A flat-walled, welded stainless gas tank for 24 kV switchgear needs ties between its front and back walls. This part is one tie.

Distances run rearward from the front wall's inner face.
- Front channel: its 3 mm crown ends at 20 mm and has a slot of 21 by 13 mm.
- Rear channel: its crown begins at 285 mm, with the same slot. The back wall, slotted alike, lies from 305 to 308 mm.
- A 3 mm cover plate, cut to suit the tie, closes the slot from outside.
- The back goes on last, blind, with its channels attached. Slots may be 1 mm out of line, and the back must bed on its edge seam alone.
- Pull: 6 kN in service, 24 kN once when the tank's bursting disc opens.
- Surroundings: dry insulating gas, with live conductors nearby. The joints must be gas-tight.
- 9,600 a year.

The tie has to carry 24 kN and still let a blind back wall find its place. I cut it from 10 mm stainless 304 by laser, since it is welded to a stainless tank, and tumble the edges round because live parts are near.

The body is 25 mm wide. Its front shoulder sits on the channel's crown, with a 20.7 mm tongue in the slot, and is welded there. The rear shoulder stops at 283 mm, 2 mm short of the rear channel, so the back never rests on it.

The rear tenon is 18 by 10 mm, which leaves 1.5 mm all round in the slot. Its last 4 mm taper to lead it in. The straight part ends 1 mm beyond the cover plate, so the plate can be welded to it.

The tenon is the weakest section: 24,000 / 180 = 133 MPa, under the 210 MPa yield of 304. In service it sees 33 MPa.

The part in CadQuery (millimetres):

```python
"""Tank stay. Ties the back to the front: 6 kN in service, 24 kN and 133 MPa when the disc bursts.
Its pointed rear tenon has 1.5 of play all round and its shoulder stands short, so the back beds on its seam alone.
y runs rearward, and the front wall's inner face lies at y = 348."""

import cadquery as cq

TANK_Y = (345, 656)
WALL = 3
INSIDE_Y, BACK_Y = TANK_Y[0] + WALL, TANK_Y[1] - WALL
STIFFENER = (40, 20)
STAY_W = 25
STAY_T = 10
STAY_TENON = 18
STAY_PLAY = 3
STAY_END_PLAY = 2
STAY_TIP = 4

STAY_SLOT = (STAY_TENON + STAY_PLAY, STAY_T + STAY_PLAY)

near, far, tip = INSIDE_Y + STIFFENER[1], BACK_Y - STIFFENER[1] - STAY_END_PLAY, TANK_Y[1] + WALL + 1
seat, body, tenon = STAY_SLOT[0] / 2 - 0.15, STAY_W / 2, STAY_TENON / 2
side = [(seat, near - WALL), (seat, near), (body, near), (body, far), (tenon, far), (tenon, tip), (tenon - STAY_TIP, tip + STAY_TIP)]

stay = (
    cq.Workplane("XY")
    .workplane(offset=-STAY_T / 2)
    .polyline(side + [(-x, y) for x, y in side[::-1]])
    .close()
    .extrude(STAY_T)
)

result = stay
```
